- Sliding sleeve that locks the tip of a dental syringe; a gloved thumb pushes it toward the head to free the tip.
- Datum: floor of a recess in the head; heights run to the tip.
- Head: recess 11.9 mm across and 2.5 deep, with a spigot of 8.7 mm standing in it to height 2.5.
- Adapter inside: 7 mm across up to 9.8, nose 9 mm from 9.8 to 12, then a cone.
- Three 2 mm balls at height 8. Locked, their centres must stay within 2.6 mm of the axis; freed, they need at least 2.95 mm.
- Spring: 8.5 mm outside, standing on the spigot, 5.2 mm long at rest; pushes up with 3 to 4 N.
- Travel: 1.5 mm, from the nose's underside to the recess floor.
- A 30 N pull on the tip presses each ball outward with 11 N.
- Wiped with disinfectant; 5,000 a year.

Three small balls press on one narrow land, time after time, so the collar is stainless 420, turned from both ends, hardened to 50 HRC and polished.

The land has a bore of 7.2 mm, which holds the ball centres at 2.6 mm. It is 0.6 mm wide and centred on the balls at rest. Above it a ramp 0.7 mm long opens to 8 mm. After 1.5 mm of travel this relief stands opposite the balls and lets them out to 3.0 mm; on the way back the ramp drives them in.

A single short guide would let one thumb tilt the sleeve. It therefore runs on the nose with a 9.1 mm bore and on the spigot with 8.85 mm, and still has both when pushed down. The spring sits in the lower bore, under the land.

Outside it is 11.2 mm, 0.35 mm clear of the recess all round, and steps to 10.4 mm at the top.

The model, in FreeCAD:

```python
"""Collar. z runs to the tip; z = 0 lies 28 mm below the recess floor, the brief's datum."""

import FreeCAD as App
import Part
from FreeCAD import Vector

BREAK = 0.2
HEAD_LENGTH = 30.5
RECESS_DEPTH = 2.5
SPIGOT_D = 8.7  # stands in the recess, guides the collar's foot and carries its spring
RECESS_FLOOR = HEAD_LENGTH - RECESS_DEPTH
NOSE_D = 9
NOSE_UNDER = 37.8
BALL_Z = 36
COLLAR_D, COLLAR_TOP_D, COLLAR_TOP, COLLAR_STEP, COLLAR_TRAVEL = 11.2, 10.4, 40, (36.3, 37.3), 1.5
COLLAR_FOOT = RECESS_FLOOR + COLLAR_TRAVEL
LOCK_D, LOCK_FROM, LOCK_TO, RAMP, RELEASE_D, SKIRT_BORE = 7.2, BALL_Z - 0.3, BALL_Z + 0.3, 0.7, 8, SPIGOT_D + 0.15
COLLAR_OUTLINE = [(COLLAR_D, COLLAR_FOOT), (COLLAR_D, COLLAR_STEP[0]), (COLLAR_TOP_D, COLLAR_STEP[1]), (COLLAR_TOP_D, COLLAR_TOP)]
COLLAR_MOUTH = [(NOSE_D + 0.1, COLLAR_TOP), (NOSE_D + 0.1, NOSE_UNDER), (RELEASE_D, NOSE_UNDER), (RELEASE_D, LOCK_TO + RAMP), (LOCK_D, LOCK_TO)]
COLLAR_SKIRT = [(SKIRT_BORE + 2 * BREAK, COLLAR_FOOT), (SKIRT_BORE, COLLAR_FOOT + BREAK), (SKIRT_BORE, LOCK_FROM), (LOCK_D, LOCK_FROM)]


def circles(shape, d, z):
    """The circular edges of diameter d at height z."""
    return [
        e
        for e in shape.Edges
        if isinstance(e.Curve, Part.Circle)
        and abs(e.Curve.Radius - d / 2) < 1e-4
        and abs(e.Curve.Center.z - z) < 1e-4
    ]


points = [Vector(d / 2, 0, z) for d, z in COLLAR_OUTLINE + COLLAR_MOUTH + COLLAR_SKIRT[::-1]]
profile = Part.Face(Part.makePolygon(points + points[:1]))
collar = profile.revolve(Vector(0, 0, 0), Vector(0, 0, 1), 360)
# the outer edges of the foot and the top
collar = collar.makeFillet(BREAK, circles(collar, COLLAR_D, COLLAR_FOOT))
collar = collar.makeFillet(0.3, circles(collar, COLLAR_TOP_D, COLLAR_TOP))

result = collar
Part.show(result)
```
